Left wall of an incubator chamber, which also carries its shelves. Datums: the wall's inner face, its front edge and the chamber floor.
- 454 mm deep; welded to its neighbours at 40 and 510 mm height. A rib backs it 310 mm behind the front edge.
- Six levels, the lowest at 86 mm, 80 mm apart.
- Shelves slide in on 7.94 mm side rods, centred 5 mm from the wall, each with a second rod directly on top. Each shelf puts 109 N on this wall.
- Half-drawn shelves must not tip; at the top level, pins above see to that.
- The lowest level also carries a shaker tray. Its rim stands 1.5 mm from the wall and 21 mm above the level.
- To lock the tray, a 7 mm disc with a 45° bevel in front swings to 2.5 mm from the wall, its front face 45 mm behind the edge. It needs a hold against 60 N forward.
- Spills, ethanol, 120 °C.
- 600 a year.

Racks screwed to the wall would trap spills, so the supports are pressed into the wall itself, in 0.91 mm stainless 304. With six ledges and five bumps formed in one blank, a press tool earns its cost at 600 a year.

Each ledge stands 8 mm proud and runs 352 mm back. Its flanks slope at 45°, so liquid runs off and a cloth reaches everywhere. The shelf's rod lies on the slope, which turns its 109 N into as much outward push; the rib behind takes most of that.

Round bumps, also 8 mm high, sit 33 mm above the five lower ledges and 67 mm behind the front edge. They leave 1.3 mm over a shelf's upper rod and 1.5 mm over the tray's rim, so either is caught as soon as it tips.

The lowest ledge is broken for the lock. The gap is 8 mm at the wall and 24 mm at the crest, because the ledge's ends slope at 45° too. The disc's bevel wedges against the front one.

The part in FreeCAD (millimetres):

```python
"""Left wall. The origin is on its inner face, at the front edge and 275 mm above the chamber floor; y runs up."""

import FreeCAD as App
import Part
from FreeCAD import Vector
from math import radians, tan

THIN = 0.91
SHEET = 1.21
WIDTH = 700
FOOT_H = 20
MID = FOOT_H + WIDTH / 2
DOOR_D = 56
DOOR_GAP = 10
FRONT = DOOR_D + DOOR_GAP
CHAMBER = 550
CHAMBER_R = 35
GASKET_FOOT = 1.5
MOUTH = FRONT + SHEET + GASKET_FOOT
WALL_Y = MOUTH + SHEET
REAR_Y = 524
WALL_L = REAR_Y - WALL_Y
WALL_H = CHAMBER - 2 * CHAMBER_R - 10
LEDGE_Z, LEDGE_PITCH, LEDGE_COUNT, LEDGE_H, LEDGE_TOP, LEDGE_R = 181, 80, 6, 8, 5, 3
LEDGE_FROM, LEDGE_TO, BUMP_Y, BUMP_UP, BUMP_TOP = 80, 432, 137, 33, 8
CAM_GAP = (122, 130)
UP = Vector(0, 0, 1)


def ledge_form(start, end, radius):
    """A ledge with round ends and 45 degree flanks, between the centres of its ends."""
    top = radius - LEDGE_H
    profile = Part.Face(Part.makePolygon([
        start + Vector(0, -radius, 0),
        start + Vector(0, radius, 0),
        start + Vector(0, top, LEDGE_H),
        start + Vector(0, -top, LEDGE_H),
        start + Vector(0, -radius, 0),
    ]))
    near = Part.makeCone(radius, top, LEDGE_H, start, UP, 180).rotated(start, UP, 90)
    far = Part.makeCone(radius, top, LEDGE_H, end, UP, 180).rotated(end, UP, -90)
    return [profile.extrude(end - start), near, far]


def wall_form(lift):
    """The die under a side wall (lift 0), or the same with the sheet on it. x runs back from the mouth, z into the chamber."""
    grow, rows = lift * tan(radians(22.5)), [LEDGE_Z - MID + n * LEDGE_PITCH for n in range(LEDGE_COUNT)]
    spread = 2 * (LEDGE_H + grow - THIN * tan(radians(22.5)))
    # The lowest ledge is broken for the shaker tray's lock
    ledges = [(LEDGE_FROM, CAM_GAP[0], rows[0]), (CAM_GAP[1], LEDGE_TO, rows[0]), *[(LEDGE_FROM, LEDGE_TO, v) for v in rows[1:]]]
    floor = lift - THIN
    inset = LEDGE_TOP / 2 + LEDGE_H

    raised = []
    for start, end, v in ledges:
        raised += ledge_form(
            Vector(start + inset - WALL_Y, v, floor),
            Vector(end - inset - WALL_Y, v, floor),
            (LEDGE_TOP + spread) / 2,
        )
    for v in rows[:-1]:  # anti-tilt bumps
        radius = (BUMP_TOP + spread) / 2
        raised.append(Part.makeCone(radius, radius - LEDGE_H, LEDGE_H, Vector(BUMP_Y - WALL_Y, v + BUMP_UP, floor)))

    form = Part.makeBox(WALL_L, WALL_H, 10, Vector(0, -WALL_H / 2, floor - 10))
    form = form.multiFuse(raised).removeSplitter()

    roots = [
        e for e in form.Edges
        if abs(e.CenterOfMass.z - floor) < 0.001
        and 1 < e.CenterOfMass.x < WALL_L - 1
        and abs(e.CenterOfMass.y) < WALL_H / 2 - 1
    ]
    form = form.makeFillet(LEDGE_R - lift, roots)
    rims = [e for e in form.Edges if abs(e.CenterOfMass.z - floor - LEDGE_H) < 0.001]
    return form.makeFillet(LEDGE_R - THIN + lift, rims)


result = wall_form(THIN).cut(wall_form(0))
Part.show(result)
```
